Two layers of strap lie in a tool that is open at the front. This finger closes the open side and swings away to let strap in or out.

Datum: pivot axis, x/z in mm; y inward from the plate before it.
- Pivot bush: 6.42 diameter, 8.35 free length, then a 9.5 flange.
- Strap: from z -21.5 to -20; front edge at y 8.3.
- For narrower strap the guiding face moves 1.52 inward. A loose ring, 9.5 x 1.52, goes behind the finger for wide strap and before it for narrow.
- Pull link: 4 mm pin at 1.5/-11; turns the finger by 35 degrees. The link is 8 wide and 1.52 thick; it runs behind the finger at y 8.46 to 9.98, from the pin toward 32/-5 when closed.
- Open, it leaves at least 3.5 above z -21.5.
- Pocket below the strap: down to z -28, x -3 to 18.
- Strap edges rub it; they are sharp.
- 2,000 a year.

The finger reaches z -24, 2.5 mm below the strap, so that the lower layer can't slip under it. Turned by 35 degrees, its lowest point is about 4 mm above the strap bed.

It is 8.25 mm thick, which leaves 0.1 mm of play on the bush. The upper part of its rear face is cut back by 1.52 mm. With wide strap the ring lies in this relief. With the ring in front, the relieved face meets the flange and the finger stands 1.52 mm further in. There it would hit the pull link, so the relief reaches down past the link and leaves 0.7 mm between link and step. One finger therefore serves both widths.

These steps on several faces call for milling. 42CrMo4 lets me harden just the rubbing finger, to 50 HRC by induction, and leave the pivot end tough. Both lower edges have 1.5 mm bevels that lead the strap's edge past. The bores are 6.5 and 4.1 mm, and the front face has a groove 4.5 mm wide.

The model, in FreeCAD:

```python
"""Guide pawl."""

import FreeCAD as App
import Part
from FreeCAD import Vector
from math import asin, atan2, cos, degrees, dist, radians, sin

MID = 21
GUIDE_PIVOT, GUIDE_PIN, GUIDE_PIN_D, GUIDE_T, BUSH_D, LINK_T = (71, 35.5), (72.5, 24.5), 4, 8.25, 6.5, 1.52
FLANGE_D, FINGER_STEP, FINGER_LOW, FINGER_BEVEL = 9.5, ((-6, -13), (18, -23)), -24, 1.5
FINGER_GROOVE = ((8, -19), (8, -14), 4.5, 3)  # from, to, width, depth


def turned(point, angle, origin=(0, 0)):
    """A point given about origin, turned anticlockwise."""
    c, s = cos(radians(angle)), sin(radians(angle))
    return origin[0] + point[0] * c - point[1] * s, origin[1] + point[0] * s + point[1] * c


def seen_from(origin, point):
    return point[0] - origin[0], point[1] - origin[1]


def side(point, y=0):
    """A point of the side view (x, z)."""
    return Vector(point[0], y, point[1])


def outline(corners):
    """A face through corners."""
    return Part.Face(Part.makePolygon(corners + corners[:1]))


def belt(circles):
    """A side view of arcs and their tangents, anticlockwise round circles (x, z, radius); a negative radius is hollow."""
    ways = []
    for (*a, ra), (*b, rb) in zip(circles, circles[1:] + circles[:1]):
        ways.append(degrees(atan2(b[1] - a[1], b[0] - a[0]) + asin((ra - rb) / dist(a, b))))
    edges = []
    for k, (*a, ra) in enumerate(circles):
        *b, rb = circles[(k + 1) % len(circles)]
        way_in, way = ways[k - 1], ways[k]
        turn = (way - way_in) % 360 if ra > 0 else -((way_in - way) % 360)
        first, middle, last = (side(turned((0, -ra), w, a)) for w in (way_in, way_in + turn / 2, way))
        edges.append(Part.Arc(first, middle, last).toShape())
        edges.append(Part.LineSegment(last, side(turned((0, -rb), way, b))).toShape())
    return Part.Face(Part.Wire(edges))


def slot(a, b, width):
    return belt([(*a, width / 2), (*b, width / 2)])


def extrude_y(face, y0, y1):
    """Extrudes a side view (x, z)."""
    return face.translated(Vector(0, y0, 0)).extrude(Vector(0, y1 - y0, 0))


def hole(point, d, depth):
    """A hole into the front at a point of the side view."""
    return Part.makeCylinder(d / 2, depth, side(point), Vector(0, 1, 0))


def guide_pawl_outline():
    return belt([(0, 0, 4.8), (*seen_from(GUIDE_PIVOT, GUIDE_PIN), 4.5), (-1.7, -19, -4),
                 (4.5, FINGER_LOW + 2, 2), (11, FINGER_LOW + 2.5, 2.5), (10.5, -14, 3)])


def guide_relief():
    """Room for the width ring, which lies behind the pawl for 19 mm strap and before it for 16 mm, and for the pull link."""
    (x0, _), (x1, _) = FINGER_STEP
    return outline([side(p) for p in (*FINGER_STEP, (x1, FLANGE_D), (x0, FLANGE_D))])


pawl = extrude_y(guide_pawl_outline(), 0, GUIDE_T)
pawl = pawl.cut(extrude_y(slot(*FINGER_GROOVE[:3]), 0, FINGER_GROOVE[3]))
pawl = pawl.cut(extrude_y(guide_relief(), GUIDE_T - LINK_T, GUIDE_T))
for y in (0, GUIDE_T):  # lead-ins for the strap's edge
    bevel = outline([Vector(0, y - FINGER_BEVEL, FINGER_LOW), Vector(0, y + FINGER_BEVEL, FINGER_LOW),
                     Vector(0, y, FINGER_LOW + FINGER_BEVEL)])
    pawl = pawl.cut(bevel.extrude(Vector(MID, 0, 0)))
pawl = pawl.cut(hole((0, 0), BUSH_D, GUIDE_T))
pawl = pawl.cut(hole(seen_from(GUIDE_PIVOT, GUIDE_PIN), GUIDE_PIN_D + 0.1, GUIDE_T))

result = pawl
Part.show(result)
```
